Carriage of a belt axis, 4000 a year. Heights are from the frame's underside, the rest from the carriage's middle. It sits on a 27 mm wide, 45.4 mm long runner block at height 21, with four M3 at ±10, ±10, and leaves the frame by an 18 mm slot between 42.2 and 45. The rail under it has its top at 16, and the frame's inside is 37.8 wide from 18.4 to 35.6 and 31 wide from 37.1 up to the slot. The load face at 54 has M4 at ±17, ±21, 4 mm centring holes at ±17, and 2 mm pin holes 10 mm from those; it takes 600 N down or 300 N sideways. Belt spans, 10 wide on edge at height 32, run 8.5 to 9.9 either side. The right one ends here at ±23, up to 148 N, under 11 mm high wedges with 10° backs, 4 mm tongues and M3 screws at 4.5. Buffers meet it at ±30, height 20.2. A cover hooks on at ±15.5, height 47.2; strip deflectors have 5.8 mm pegs at ±10, ±10, in a deck at 49.3; 4 × 3 magnets sit at ±18.5, height 45.9.

The load must come up between two belt spans, so the carriage is a foot, a narrow neck and a wide deck. That shape, with its clamp walls, suits die casting in A380.

The neck is 11 mm wide, 3 mm clear of the belt's teeth. It is a 3.4 mm web with three ribs, which keeps the casting even. Sideways, 300 N × 28 mm on about 9 mm of rib, 11 deep, is 46 MPa.

Each belt end lies against a 4 mm wall with a rounded root. The wedge slides down a 10° ramp opposite, and a groove in the ramp takes its tongue and so the belt's pull. The left-hand span passes freely.

Pads and block seat are milled parallel, with a datum edge against the block. The block's screws are reached through 6 mm holes in the deck, which afterwards hold the deflectors' pegs; the screw heads lie 1.6 mm below the belt. Noses at both ends meet the buffers.

The part in FreeCAD (millimetres):

```python
"""Slide."""

import math
import FreeCAD as App
import Part
from FreeCAD import Vector

CLEAR = {2: 2.2, 3: 3.4, 5: 5.5}
LEAD_IN = 0.3
CLAMP_SCREW = (3, 16)
BELT_PITCH = 2
TEETH = 30
BELT_Z = 32
PITCH_R = BELT_PITCH * TEETH / (2 * math.pi)
TIP_R = PITCH_R - 0.254
BELT_BACK = TIP_R + 0.63
PULLEY_W = 11
PULLEY_Z0 = BELT_Z - PULLEY_W / 2
SEAT_Z = 8
BLOCK_W = 27
BLOCK_H = 13
BLOCK_HOLES = [(x, y) for x in (-10, 10) for y in (-10, 10)]
BLOCK_TOP = SEAT_Z + BLOCK_H
CAP_DRAFT = 1.8
STOCK = 0.4  # on the faces of castings that are machined
PAD_X, PAD_W, PAD_L, PAD_TOP, PAD_EDGE = 17, 6, 50, 54, 0.3
MOUNT_Y, CENTRING_D, CENTRING_DEPTH = 21, 4, 2  # four M4 on 34 x 42, centring holes 4 H8
DOWEL_Y, DOWEL_D, DOWEL_DEPTH = 10, 2, 4
TAB_X, TAB_L, TAB_TOP = 21.9, 22, 50
SLIDE_DRAFT, RIB_DRAFT = 1.5, 4.5
DECK_Z0, DECK_Z1, DECK_L = 45.2, 49.3, 30
BODY_L, BODY_W, WEB_T = 60, 11, 3.4
NOSE_L, NOSE_Z = 5, 17
FOOT_L, FOOT_W, FOOT_Z0, FOOT_Z1 = 34, 30, 19.7, 24.8  # as cast
SEAT_L, DATUM_L = BODY_L - 2 * NOSE_L - 0.6, 23  # the block's seat, and the edge that lines the slide up with it
BLOCK_SCREW_Z, ACCESS_D = BLOCK_TOP + 2, 6  # the heads are sunk clear of the belt
WEB_POCKET = (1.5, 12.5, 44)  # from, to, top
HOOK_Y, HOOK_L, HOOK_Z, HOOK_X, HOOK_PLAY = 15.5, 4, 47.2, 19.7, 0.25
MAGNET_D, MAGNET_T, MAGNET_X, MAGNET_Z = 4, 3, 18.5, 45.9
MAGNETS = [(s * MAGNET_X, 0) for s in (-1, 1)]
DOWELS = [(s * PAD_X, -s * DOWEL_Y) for s in (-1, 1)]
CLAMP_X, CLAMP_Y, CLAMP_TEETH = 4.5, 23, 7  # the screws; teeth that each wedge holds
CLAMP_L = CLAMP_TEETH * BELT_PITCH
CLAMP_SCREWS = [(CLAMP_X, s * CLAMP_Y) for s in (-1, 1)]
CLAMP_Z0, CLAMP_H = PULLEY_Z0, PULLEY_W
BACKING_X, BACKING_T, BACKING_ROOT_R = BELT_BACK - 0.08, 4, 0.5  # at the belt's middle: it is squeezed until the wedge seats on its floor
RAMP_X, RAMP_ANGLE, RAMP_BACK = 1.5, 10, -3.8  # foot and lean of the wall behind the wedge, and its far side
KEY_W, KEY_T, KEY_PLAY = 4, 1.2, 0.15  # the wedge's tongue takes the belt's pull
ALONG_X = App.Rotation(Vector(1, 1, 1), 120)  # turns x, y, z to y, z, x


def tan(degrees):
    return math.tan(math.radians(degrees))


def box_points(u0, u1, v0, v1, r=0):
    return [(u0, v0, r), (u1, v0, r), (u1, v1, r), (u0, v1, r)]


def outline(corners, inset, z, place):
    """A closed wire at z of a placement, from counterclockwise corners of (x, y, radius), moved inward by inset."""
    points = [Vector(x, y, z) for x, y, r in corners]
    ways = [(points[(i + 1) % len(points)] - p).normalize() for i, p in enumerate(points)]
    bends = []
    for i, (x, y, r) in enumerate(corners):
        a, b = ways[i - 1], ways[i]
        turn = a.x * b.y - a.y * b.x
        p = points[i] + (b - a) * (inset / turn)
        bend = [p]
        if r:
            r = r - inset if turn > 0 else r + inset
            t = r * abs(turn) / (1 + a.dot(b))
            middle = p + (b - a).normalize() * (math.hypot(r, t) - r)
            bend = [p - a * t, middle, p + b * t]
        bends.append([place.multVec(v) for v in bend])
    edges = []
    for i, bend in enumerate(bends):
        if len(bend) == 3:
            edges.append(Part.Arc(*bend).toShape())
        edges.append(Part.LineSegment(bend[-1], bends[(i + 1) % len(bends)][0]).toShape())
    return Part.Wire(edges)


def drafted(corners, height, draft, base=Vector(0, 0, 0), rotation=App.Rotation()):
    """A prism that narrows by its draft."""
    place = App.Placement(base, rotation)
    return Part.makeLoft([outline(corners, 0, 0, place), outline(corners, height * tan(draft), height, place)], True, True)


def drilled(d, depth):
    """A drilled hole with its point, from z = 0 downward."""
    point = d / 2 / tan(70)
    hole = Part.makeCylinder(d / 2, depth, Vector(0, 0, -depth))
    return hole.fuse(Part.makeCone(0, d / 2, point, Vector(0, 0, -depth - point)))


def countersunk(d, depth):
    """A plain hole or thread with its lead-in, from z = 0 downward."""
    hole = Part.makeCylinder(d / 2, depth - LEAD_IN, Vector(0, 0, -depth))
    return hole.fuse(Part.makeCone(d / 2, d / 2 + LEAD_IN + 0.5, LEAD_IN + 0.5, Vector(0, 0, -LEAD_IN)))


def backing_x(z):
    """The face of the wall behind the belt, which leans by its draft."""
    return BACKING_X + (z - BELT_Z) * tan(SLIDE_DRAFT)


def ramp_x(z):
    return RAMP_X - (z - CLAMP_Z0) * tan(RAMP_ANGLE)


def wedge_back(play):
    """The room in front of a clamp's ramp, with the groove for the wedge's tongue; floor at z = 0."""
    sections = []
    for z in (-1, CLAMP_H + 1):
        x, key, reach = ramp_x(CLAMP_Z0 + z), KEY_W / 2 + play + z * tan(SLIDE_DRAFT), CLAMP_L
        points = [(x, -reach), (BELT_BACK + 1, -reach), (BELT_BACK + 1, reach), (x, reach), (x, key + 0.3),
                  (x - KEY_T - play, key), (x - KEY_T - play, -key), (x, -key - 0.3), (x, -reach)]
        sections.append(Part.makePolygon([Vector(u, v, z) for u, v in points]))
    return Part.makeLoft(sections, True, True)


def slide_casting():
    """The slide as cast: two die halves part in its middle plane, and a slide from above forms deck, pads and the clamps' walls."""
    origin, x_axis, y_axis = Vector(0, 0, 0), Vector(1, 0, 0), Vector(0, 1, 0)
    end, neck, backing = BODY_L / 2, DECK_L / 2, backing_x(CLAMP_Z0)
    spread, room = (PAD_TOP - DECK_Z0) * tan(SLIDE_DRAFT), wedge_back(KEY_PLAY)
    # Sole with a stop nose at each end; it is wider where it carries the clamps
    half = [(end - NOSE_L, FOOT_Z0, 1), (end - NOSE_L, NOSE_Z, 1), (end, NOSE_Z, 1), (end, CLAMP_Z0 + 2, 0)]
    side = half + [(-y, z, r) for y, z, r in reversed(half)]
    sole = drafted(side, BODY_W / 2, CAP_DRAFT, origin, ALONG_X)
    sole = sole.fuse(sole.mirror(origin, x_axis)).removeSplitter()
    z0 = FOOT_Z0 + 0.4
    carriers = [drafted(box_points(y0, y1, z0, z0 + 2 * (CLAMP_Z0 - FOOT_Z0), 1),
                        backing + BACKING_T + BACKING_ROOT_R + 0.1, CAP_DRAFT, origin, ALONG_X)
                for y0, y1 in ((-end, -neck), (neck, end))]
    sole = sole.multiFuse(carriers).removeSplitter()
    sole = sole.cut(Part.makeBox(100, 100, 50, Vector(-50, -50, CLAMP_Z0)))
    # Each clamp's two walls: a ramp, and the backing for the belt
    ramp = drafted(box_points(RAMP_BACK, RAMP_X + 1, -CLAMP_L / 2 - 1.5, CLAMP_L / 2 - 0.5), CLAMP_H, SLIDE_DRAFT).cut(room)
    wall = drafted(box_points(backing, backing + BACKING_T, -(CLAMP_L - 1) / 2, (CLAMP_L - 1) / 2, 0.6), CLAMP_H, SLIDE_DRAFT)
    # Deck, mounting pad and side tab
    blocks = []
    for x0, x1, long, top in ((-1, PAD_X, DECK_L, DECK_Z1), (PAD_X - PAD_W / 2 - spread, PAD_X + PAD_W / 2 + spread, PAD_L + 2 * spread, PAD_TOP + STOCK),
                              (PAD_X, TAB_X, TAB_L, TAB_TOP)):
        blocks.append(drafted(box_points(x0, x1, -long / 2, long / 2, 0.8), top - DECK_Z0, SLIDE_DRAFT, Vector(0, 0, DECK_Z0)))
    slide = blocks[0].multiFuse(blocks[1:]).removeSplitter()
    inner = [e for e in slide.Edges if abs(e.CenterOfMass.z - DECK_Z1) < 0.01
             and e.BoundBox.XLength < 0.01 and e.BoundBox.ZLength < 0.01]
    slide = slide.makeFillet(0.5, [max(inner, key=lambda e: e.CenterOfMass.x)])
    keep = Part.makePolygon([Vector(0, -50, DECK_Z0), Vector(40, -50, DECK_Z0 + 40 * tan(SLIDE_DRAFT)),
                             Vector(40, -50, 70), Vector(0, -50, 70), Vector(0, -50, DECK_Z0)])
    slide = slide.common(Part.Face(keep).extrude(Vector(0, 100, 0)))
    # Recesses for the cover's hooks
    slide = slide.cut([Part.makeBox(2, HOOK_L + 1, 3, Vector(HOOK_X - 0.2, s * HOOK_Y - (HOOK_L + 1) / 2, HOOK_Z + HOOK_PLAY - 3))
                       for s in (-1, 1)])
    # Ribbed neck, and the foot on the runner block
    half = [(neck + 0.8, FOOT_Z1 - 1, 0), (neck - 0.1, DECK_Z0 + 1, 0)]
    side = half + [(-y, z, r) for y, z, r in reversed(half)]
    slide = slide.fuse(drafted(side, BODY_W / 2, CAP_DRAFT, origin, ALONG_X)).removeSplitter()
    foot = drafted(box_points(-FOOT_L / 2, FOOT_L / 2, FOOT_Z0, FOOT_Z1, 1), FOOT_W / 2, CAP_DRAFT, origin, ALONG_X)
    slide = slide.fuse(foot).removeSplitter()
    slide = slide.fuse(slide.mirror(origin, x_axis)).removeSplitter()
    slide = slide.fuse(sole).removeSplitter()
    clamps = [w.translated(Vector(0, CLAMP_Y, CLAMP_Z0)) for w in (ramp, wall)]
    clamps += [w.mirror(origin, y_axis).translated(Vector(0, -CLAMP_Y, CLAMP_Z0)) for w in (ramp, wall)]
    slide = slide.multiFuse(clamps).removeSplitter()
    # Each backing is rounded at its root, below the belt's edge
    floors = [e for e in slide.Edges if abs(e.CenterOfMass.z - CLAMP_Z0) < 0.01 and abs(e.CenterOfMass.x - backing) < 0.01
              and e.BoundBox.XLength < 0.01 and e.BoundBox.ZLength < 0.01]
    slide = slide.makeFillet(BACKING_ROOT_R, floors)
    y0, y1, top = WEB_POCKET
    for way in (-1, 1):
        pockets = [drafted(box_points(a, b, FOOT_Z1 + 0.2, top, 1.2), (BODY_W - WEB_T) / 2, RIB_DRAFT,
                           Vector(-BODY_W / 2, 0, 0), ALONG_X) for a, b in ((-y1, -y0), (y0, y1))]
        if way == 1:
            pockets = [p.mirror(origin, x_axis) for p in pockets]
        slide = slide.cut(pockets)
        floor = [e for e in slide.Edges if abs(e.CenterOfMass.x - way * WEB_T / 2) < 0.01
                 and e.BoundBox.XLength < 0.01 and abs(e.CenterOfMass.y) < y1]
        slide = slide.makeFillet(0.6, floor)
    return slide


casting = slide_casting()
dowel_hole, mount_hole, centring_hole = drilled(DOWEL_D, DOWEL_DEPTH), countersunk(4, PAD_TOP - DECK_Z0), countersunk(CENTRING_D, CENTRING_DEPTH)
# Milled parallel: the pads, and the seat for the runner block with its datum edge
slide = casting.cut(Part.makeBox(100, 100, 10, Vector(-50, -50, PAD_TOP)))
slide = slide.makeChamfer(PAD_EDGE, [e for e in slide.Edges if e.BoundBox.ZMin > PAD_TOP - 0.01])
seat = Part.makeBox(FOOT_W + 2, SEAT_L, BLOCK_TOP - NOSE_Z, Vector(-FOOT_W / 2 - 1, -SEAT_L / 2, NOSE_Z))
seat = seat.cut(Part.makeBox(FOOT_W, DATUM_L, BLOCK_TOP - NOSE_Z, Vector(BLOCK_W / 2, -DATUM_L / 2, NOSE_Z)))
slide = slide.cut(seat)
holes = [mount_hole.translated(Vector(s * PAD_X, t * MOUNT_Y, PAD_TOP)) for s in (-1, 1) for t in (-1, 1)]
holes += [centring_hole.translated(Vector(s * PAD_X, 0, PAD_TOP)) for s in (-1, 1)]
holes += [dowel_hole.translated(Vector(x, y, PAD_TOP)) for x, y in DOWELS]
slide = slide.cut(holes)
# The driver reaches the block's screws through the deck
slide = slide.cut([Part.makeCylinder(ACCESS_D / 2, PAD_TOP, Vector(x, y, BLOCK_SCREW_Z)) for x, y in BLOCK_HOLES])
holes = [Part.makeCylinder(CLEAR[3] / 2, BLOCK_SCREW_Z - BLOCK_TOP, Vector(x, y, BLOCK_TOP)) for x, y in BLOCK_HOLES]
holes += [Part.makeCylinder(MAGNET_D / 2 + 0.05, 4, Vector(x, y, MAGNET_Z + MAGNET_T - 4)) for x, y in MAGNETS]
holes += [Part.makeCylinder(CLAMP_SCREW[0] / 2, CLAMP_Z0 - BLOCK_TOP, Vector(x, y, BLOCK_TOP)) for x, y in CLAMP_SCREWS]
slide = slide.cut(holes)

result = slide
Part.show(result)
```
